A small motor stands on the back of a robot's elbow and needs a guard against knocks and spatter. Datum: the forearm's axis on the mounting face, seen from behind, x right, y up.

- The face is bounded by two arcs and their tangents: radius 71 about (0, −8) and radius 35 about (−66.5, −14).
- The motor is 40 mm square and 102 long, at (−66.5, −14). It has to shed its heat.
- M4 threads lie 8.5 mm below the face, at (55, 10), (−10, 55) and (32, −46).
- Six 4.5 mm leads come in from the right at y = −26, 40 mm behind the face. Two go to the motor and four into a tube at the datum.
- The guard must come off without unplugging them.
- 300 a year; no dies or permanent moulds.

The guard blends a wide foot into a narrower domed end, which is a casting's shape. Without dies that means a sand casting, here in A356 with walls of about 4 mm and one core. Its outside is drafted from a parting line near mid-height.

It is 142 mm long, which leaves about 36 mm inside behind the motor. On the left a window 52 mm high runs from the face back to 108 mm, and leaves the motor's outer side open to the air.

Each screw goes down an 8 mm counterbore to a foot 8 mm thick. Short M4 screws are then enough, and their heads stay inside the outline.

The leads come in through a 20 mm hole. A 10 mm slot joins it to the open edge, so the cowl draws straight back off its 4.5 mm leads while they stay plugged in.

CAD program (CadQuery, mm):

```python
"""Cowl."""

import math
import cadquery as cq

CLEARANCE = {3: 3.4, 4: 4.5, 5: 5.5, 6: 6.6, 8: 9, 10: 11, 16: 17.5}


def polar(radius, angle):
    return radius * math.cos(math.radians(angle)), radius * math.sin(math.radians(angle))


DRAFT = 1.5
ROLL_R = 71
ROLL_DROP = 8
SPUR_MODULE = 1
PINION_TEETH = 44
WHEEL_TEETH = 92
SPUR_CENTRES = SPUR_MODULE * (PINION_TEETH + WHEEL_TEETH) / 2
PINION_ANGLE = 192  # on the gear face: to the left and a little low
PINION_AT = polar(SPUR_CENTRES, PINION_ANGLE)
LOBE_R = 35
GEAR_CASE = [(0, -ROLL_DROP, ROLL_R), (*PINION_AT, LOBE_R)]
COVER_CIRCLE = 112
COWL_SPOTS = [polar(COVER_CIRCLE / 2, a) for a in (10, 100, 305)]
COWL_WALL, COWL_FOOT = 4, 8
COWL_ROWS = [(0, GEAR_CASE), (30, [(-8, -13, 63), (-65, -14, 36)]), (65, [(-20, -14, 53), (-63, -14, 37)]), (100, [(-27, -14, 48), (-62, -14, 39)]), (130, [(-30, -14, 47), (-61, -14, 40)])]
COWL_DOME = [(6, 2), (10, 7), (12, 14)]  # how far each further row lies behind the last, and how far it is drawn in
COWL_PARTING = -12
COWL_WINDOW = (-66, -38, 14, 108)  # open beyond this x, from y to y, back to this z
COWL_INLET = (58, -26, 40)
COWL_SLOT_W = 10  # from the inlet to the mouth, so that the cowl comes off its leads


def tangents(arcs, inset=0.0):
    """The straights between neighbouring (u, v, radius) arcs of an outline that runs anticlockwise."""
    straights = []
    for (u0, v0, r0), (u1, v1, r1) in zip(arcs, [*arcs[1:], arcs[0]]):
        normal = math.atan2(v1 - v0, u1 - u0) - math.acos((r0 - r1) / math.hypot(u1 - u0, v1 - v0))
        straights.append([(u + (r - inset) * math.cos(normal), v + (r - inset) * math.sin(normal)) for u, v, r in ((u0, v0, r0), (u1, v1, r1))])
    return straights


def outline(arcs, z=0.0, inset=0.0):
    """A wire of arcs and the straights that touch them, drawn in by inset."""
    straights = [[cq.Vector(u, v, z) for u, v in straight] for straight in tangents(arcs, inset)]
    edges = []
    for before, straight in zip([straights[-1], *straights[:-1]], straights):
        edges.append(cq.Edge.makeTangentArc(before[1], before[1] - before[0], straight[0]))
        edges.append(cq.Edge.makeLine(*straight))
    return cq.Wire.assembleEdges(edges)


SLOPE = math.tan(math.radians(DRAFT))


def cowl_body(wall=0.0):
    """The cowl's outside, or with wall the room in it."""
    last_z, last_arcs = COWL_ROWS[-1]
    sides = cq.Solid.makeLoft([outline(arcs, z, wall * 1.1) for z, arcs in COWL_ROWS])
    dome = cq.Solid.makeLoft([outline(last_arcs, last_z + back * (1 - wall / COWL_DOME[-1][0]), wall * 1.1 + inset) for back, inset in [(0, 0), *COWL_DOME]])
    top, reach = last_z + COWL_DOME[-1][0] - 0.1, 200
    under_roof = (
        cq.Workplane("YZ")
        .polyline([
            (COWL_PARTING - reach, -10),
            (COWL_PARTING + reach, -10),
            (COWL_PARTING + reach, top - reach * SLOPE),
            (COWL_PARTING, top),
            (COWL_PARTING - reach, top - reach * SLOPE),
        ])
        .close()
        .extrude(reach, both=True)
    )
    return cq.Workplane(obj=sides).union(cq.Workplane(obj=dome)).intersect(under_roof)


def cowl_window():
    x, low, high, back = COWL_WINDOW
    return (
        cq.Workplane("XY")
        .box(40, high - low, back + 20)
        .edges("|X")
        .fillet(9)
        .translate((x - 20, (low + high) / 2, back / 2 - 10))
    )


def cowl_shell():
    """The cowl as cast, with a boss for each screw."""
    room = cowl_body(COWL_WALL)
    for u, v in COWL_SPOTS:
        outward = cq.Plane(origin=(u, v, 0), xDir=(u, v, 0), normal=(0, 0, 1))
        boss = cq.Workplane(outward).center(7, 0).rect(30, 16).extrude(70).edges("|Z").fillet(7.5)
        room = room.cut(boss)
    return cowl_body().cut(room).cut(cowl_window())


def cowl_slot():
    x, y, z = COWL_INLET
    return cq.Workplane("XY").center(x, y).slot2D(34 + COWL_SLOT_W, COWL_SLOT_W).extrude(z - 5)


result = (
    cowl_shell()
    .copyWorkplane(cq.Workplane("XY", origin=(0, 0, 72)))
    .pushPoints(COWL_SPOTS)
    .cboreHole(CLEARANCE[4], 8, 72 - COWL_FOOT, depth=72)
    .copyWorkplane(cq.Workplane("YZ", origin=COWL_INLET))
    .hole(20, 36)
    .cut(cowl_slot())
)
```
